- The lower half of a hand control's housing, standing on the clear tray of a child's stander.
- Datum: the tray's upper face, at a 14 mm hole for the lead. Two 4.5 mm holes in the tray lie 18 mm in front of and behind it, for 4.2 mm tapping screws from below.
- The lid meets it on a plane 55 mm up at the datum, rising 7 degrees forward. The lid is 72 mm wide there, from 109 mm ahead to 44 mm behind, with screw posts on the centre line 70 mm ahead and 31 mm behind. Both posts end 60 mm above the tray, whatever the joint's slope, and take 2.9 mm tapping screws.
- A joystick base, 28 mm square, hangs down to 46 mm above the tray.
- The child's right flank takes a charge socket (22 mm thread, 22 mm deep, nut 29 mm over corners) and a snap-in switch (15 mm hole, 2.5 mm panel).
- It meets small hands, knocks and spills. 60 a year.

The bowl has to grow from a small foot to a long sloping lid joint, with flat panels on a curved side. At 60 a year a mould with side cores is out of the question, so it is printed in PA12 powder, which needs no draft or supports and stands knocks.

The foot is 36 mm wide and solid for the first 13 mm. That gives the two tray screws 3.2 mm holes, 12 mm deep, and leaves a 12 mm passage for the lead. Above it the side walls are 3 mm.

The flank is too round for the socket and switch, so each gets a round boss with a flat 2.5 mm panel. Behind the panels are pockets of 31 mm, which clears the socket's nut, and 19 mm. The socket sits 30 mm up and the switch 42 mm up and further forward, so their bodies do not meet.

Two 9 mm posts take the lid's screws from below, through 6.5 mm driver holes, so neither screw shows on top.

The model, in CadQuery:

```python
"""Joystick bowl."""

import cadquery as cq

PANEL_HOLE = 22
CHARGE_AT, SWITCH_AT, SWITCH_HOLE, FLANK_Y, FLANK_T = (6, 30), (-27, 42), 15, 36, 2.5  # in the joystick's right flank (x, z)
STICK_JOINT = 60
STICK_SCREWS = [(-18, 0), (18, 0)]
STICK_BOSSES = [(-70, 0), (31, 0)]
CLEAR = {3: 3.4, 4: 4.5, 5: 5.5, 6: 6.6, 8: 9}


def bore(d, points, z, depth):
    return cq.Workplane("XY", origin=(0, 0, z)).pushPoints(points).circle(d / 2).extrude(depth)


def flank_bore(d, point, y, depth):
    return cq.Workplane("XZ", origin=(0, y, 0)).pushPoints([point]).circle(d / 2).extrude(depth)


STICK_BOWL = [(0, -28, 30, 36, 0), (13, -32, 34, 48, 0), (28, -44, 40, 60, 2), (42, -74, 44, 68, 5), (55, -109, 44, 72, 7)]


def stick_body(rows, wall=0):
    sections = []
    for z, nose, tail, width, slope in rows:
        plan = (
            cq.Sketch()
            .rect(tail - nose - 3 * wall, width - 2 * wall)
            .vertices()
            .fillet(0.42 * (width - 2 * wall))
            .reset()
        )
        place = cq.Location((0, 0, z), (0, 1, 0), slope) * cq.Location(((nose + wall + tail) / 2, 0, 0))
        sections.append(plan.faces().val().outerWire().moved(place))
    return cq.Workplane(obj=cq.Solid.makeLoft(sections))


ports = [(CHARGE_AT, PANEL_HOLE, 31), (SWITCH_AT, SWITCH_HOLE, 19)]  # place, hole, and the room behind it

bowl = stick_body(STICK_BOWL)
for at, _, room in ports:
    bowl = bowl.union(flank_bore(room + 4, at, FLANK_Y, FLANK_Y - 8))

cavity = stick_body(STICK_BOWL[1:], 3).cut(bore(9, STICK_BOSSES, STICK_JOINT, -STICK_JOINT))
bowl = bowl.cut(cavity).union(bore(9, STICK_BOSSES[1:], STICK_JOINT, -15))

for at, hole, room in ports:
    bowl = bowl.cut(flank_bore(hole, at, FLANK_Y, FLANK_T))
    bowl = bowl.cut(flank_bore(room, at, FLANK_Y - FLANK_T, FLANK_Y - FLANK_T - 10))

result = (
    bowl.cut(bore(CLEAR[3], STICK_BOSSES, STICK_JOINT, -5))
    .cut(bore(6.5, STICK_BOSSES, STICK_JOINT - 5, -STICK_JOINT))
    .cut(bore(3.2, STICK_SCREWS, 0, 12))
    .cut(bore(12, [(0, 0)], 0, 14))
)
```
